Please design one post that serves on both the left and the right of a wafer robot's round column. It joins the column's end plates, 687 mm apart, and holds the edges of two half-shell covers that meet at its middle.

Take x outward from the column's axis, y along the rim from the covers' seam, and z from the post's foot.

- End plates: M5 screws at x = 125, y = ±7.
- Covers: inner radius 131.85; M4 screws 3.3° either side of the seam, at z = 18, 219, 420 and 621.
- Inner face at x = 119.85: pairs of M3 screws at y = ±9.5. Limit sensors use z = 211.5 and 661.5 on one post; a cable chain's bracket uses z = 287 on the other.
- Adhesive cable mounts, 9.5 mm wide, go on one side.

If the lift runs into its upper stops, each post may be pulled with (1,070 − 180) / 2 = 445 N. Class 1 air. 600 a year.

The section is 28 mm wide and 12 mm deep at its middle. Its inner face is flat for sensors and bracket. Its outer face follows the covers' 131.85 mm radius, so both shells lie on it right up to their seam. The width leaves 3 mm of metal outside the M3 threads, and the sides, 11.3 mm deep, take the 9.5 mm cable mounts.

600 posts use 600 × 0.687 = 412 m of this one section a year, so it is extruded in 6063-T6. After sawing, only holes remain to be made, in a drill jig.

Both posts get all the holes, for sensors and for chain bracket. A few threads stay empty, but there is one part to stock and none to mix up. The side threads go right through; those in the ends are 13 mm deep and stop short of the nearest cover screws.

Strength is ample: across two M4 holes about 234 mm² remains, so 445 / 234 = 1.9 MPa. The post is anodised clear with its threads masked.

The part in build123d (millimetres):

```python
"""Side post."""

from build123d import *

def left_right(*points):
    return [(side * x, y) for side in (-1, 1) for x, y in points]


def both_sides(*points):
    return [(x, side * y) for side in (-1, 1) for x, y in points]


def shifted(points, dx, dy):
    return [(x + dx, y + dy) for x, y in points]


BASE_T = 16
COLUMN_D = 266.7
COVER_T = 1.5
FRAME_R = COLUMN_D / 2 - COVER_T
BOTTOM_T = 14
FRAME_Z = BASE_T + BOTTOM_T
FRAME_H = 687
COVER_SCREW_ZS = [48 + k * 201 for k in range(4)]
COVER_SCREW_ANGLE = 3.3
POST_W, POST_T = 28, 12
POST_X = FRAME_R - POST_T
POST_SCREWS = both_sides((125, 7))
CHAIN_Y = -15.5
CHAIN_Z = 92
CHAIN_R = 38
CHAIN_LINK = 26
CHAIN_OUTSIDE = (19, 41)
CHAIN_RUNS = ((-CHAIN_R, 11), (CHAIN_R, 1))  # place and links of the fixed and of the moving run
CHAIN_SOLE = 1
ANCHOR_SCREW_Y = -48
(FIXED_END_Y, FIXED_END_Z), (MOVING_END_Y, MOVING_END_Z) = (
    (CHAIN_Y + y + CHAIN_OUTSIDE[0] / 2 + sole, CHAIN_Z + (links - 0.5) * CHAIN_LINK) for (y, links), sole in zip(CHAIN_RUNS, (0, CHAIN_SOLE)))
POST_HOLE_PITCH, LIMIT_ZS = 19, (241.5, 691.5)
DOWN = (Align.CENTER, Align.CENTER, Align.MAX)


def top(points, z=0):
    return [Pos(x, y, z) for x, y in points]


def under(points, z=0):
    return [Pos(x, y, z) * Rot(180, 0, 0) for x, y in points]


def left(points, x=0):
    return [Pos(x, y, z) * Rot(0, -90, 0) for y, z in points]


def radial(radius, heights, angles):
    return [Rot(0, 0, a) * Pos(radius, 0, z) * Rot(0, 90, 0) for a in angles for z in heights]


def drill(places, diameter, depth):
    """Plain holes, and tapped ones at their major diameter."""
    with Locations(*places):
        Cylinder(diameter / 2, depth, align=DOWN, mode=Mode.SUBTRACT)


def pad(sketch, z0, z1, mode=Mode.ADD):
    extrude(Pos(0, 0, z0) * sketch, amount=z1 - z0, dir=(0, 0, 1), mode=mode)


def span(x0, x1, y0, y1, mode=Mode.ADD):
    with Locations(((x0 + x1) / 2, (y0 + y1) / 2)):
        Rectangle(abs(x1 - x0), abs(y1 - y0), mode=mode)


def post_section():
    """Its origin lies on the inner face."""
    with BuildSketch() as section:
        span(0, 2 * POST_T, -POST_W / 2, POST_W / 2)
        with Locations((-POST_X, 0)):
            Circle(FRAME_R, mode=Mode.INTERSECT)
    return section.sketch


def post_holes():
    """Places, thread and depth: for the end plates, the covers, and the sensors or the chain bracket."""
    ends = shifted(POST_SCREWS, -POST_X, 0)
    covers = [Pos(-POST_X, 0, 0) * place for place in radial(FRAME_R, [z - FRAME_Z for z in COVER_SCREW_ZS], (-COVER_SCREW_ANGLE, COVER_SCREW_ANGLE))]
    inner = left(left_right(*[(POST_HOLE_PITCH / 2, z - FRAME_Z) for z in (*LIMIT_ZS, FIXED_END_Z + ANCHOR_SCREW_Y)]))
    return (under(ends) + top(ends, FRAME_H), 5, 13), (covers, 4, POST_T + 1), (inner, 3, POST_T)


with BuildPart() as post:
    pad(post_section(), 0, FRAME_H)
    for holes in post_holes():
        drill(*holes)

result = post.part
```
